Each suction pad of a vacuum lifter has a stiff core, and at four to a lifter we need 1,600 a year. Rubber of 305 mm diameter is moulded to its underside and rim and must not peel off under a pull of up to 3.8 kN. Above it, a carrier slides on four sleeves at 62 mm to each side and 55 mm fore and aft of the centre, each held by an M6 screw that reaches 9 mm into the core. A 30 mm coil spring presses on the centre. In one G1/8 port, 60 mm straight aft of the centre, an air elbow screws in 8 mm from above and a dust screen 5 mm from below; nothing else may let air through.

The port settles the thickness: 8 mm of elbow and 5 mm of screen meet in one through thread, so 15 mm leaves 2 mm between them. The same 15 mm keeps the sleeve screws' holes blind. They are drilled 12.2 mm deep plus the drill's point, and just under 2 mm of metal still seals the vacuum.

At that thickness steel would be heavy four times over, so the plate is 6061-T6. A plasma-cut disc is milled to 186 mm diameter with a flange of 200 mm, 7 mm thick, at the bottom. The rubber wraps over this flange, so a pull bears on a step as well as on the bond. Tumbling only takes off the burrs; for the bond, the plate is then degreased, blasted with alumina grit and coated with a primer and a bonding agent before moulding.

A seat 31 mm across and 2 mm deep centres the spring. The four M6 threads run 10.5 mm deep, more than the screws' 9, so each screw clamps its sleeve before it reaches the end.

The model, in build123d:

```python
"""Pad plate."""

import math
from build123d import *

G18 = 9.728
PAD_PLATE_D, PAD_PLATE_T, PAD_FLANGE_D, PAD_FLANGE_T = 186, 15, 200, 7
PAD_PORT = 60
GUIDE_AT = (62, 55)
GUIDE_THREAD = 10.5
GUIDE_DRILL = 12.2
PAD_SPRING_SEAT_D = 31
PAD_SPRING_SEAT = 2
MIN3 = (Align.CENTER, Align.CENTER, Align.MIN)
MAX3 = (Align.CENTER, Align.CENTER, Align.MAX)
CORNERS = [(1, -1), (1, 1), (-1, 1), (-1, -1)]


def tan(a):
    return math.tan(math.radians(a))


def blind_thread(d, core, thread, drilled, point=140):
    """The room of a blind tapped hole that goes down from z = 0."""
    with BuildPart() as p:
        with BuildSketch(Plane.XZ):
            Polygon((0, 0), (0, -drilled - core / 2 / tan(point / 2)), (core / 2, -drilled), (core / 2, -thread), (d / 2, -thread), (d / 2, 0), align=None)
        revolve(axis=Axis.Z)
    return p.part


GUIDES = [(sx * GUIDE_AT[0], sy * GUIDE_AT[1]) for sx, sy in CORNERS]

with BuildPart() as p:
    Cylinder(PAD_PLATE_D / 2, PAD_PLATE_T, align=MAX3)
    with Locations((0, 0, -PAD_PLATE_T)):
        Cylinder(PAD_FLANGE_D / 2, PAD_FLANGE_T, align=MIN3)
    Hole(PAD_SPRING_SEAT_D / 2, PAD_SPRING_SEAT)
    with Locations((0, PAD_PORT)):
        Hole(G18 / 2)
    with Locations(*GUIDES):
        add(blind_thread(6, 5, GUIDE_THREAD, GUIDE_DRILL), mode=Mode.SUBTRACT)

result = p.part
```
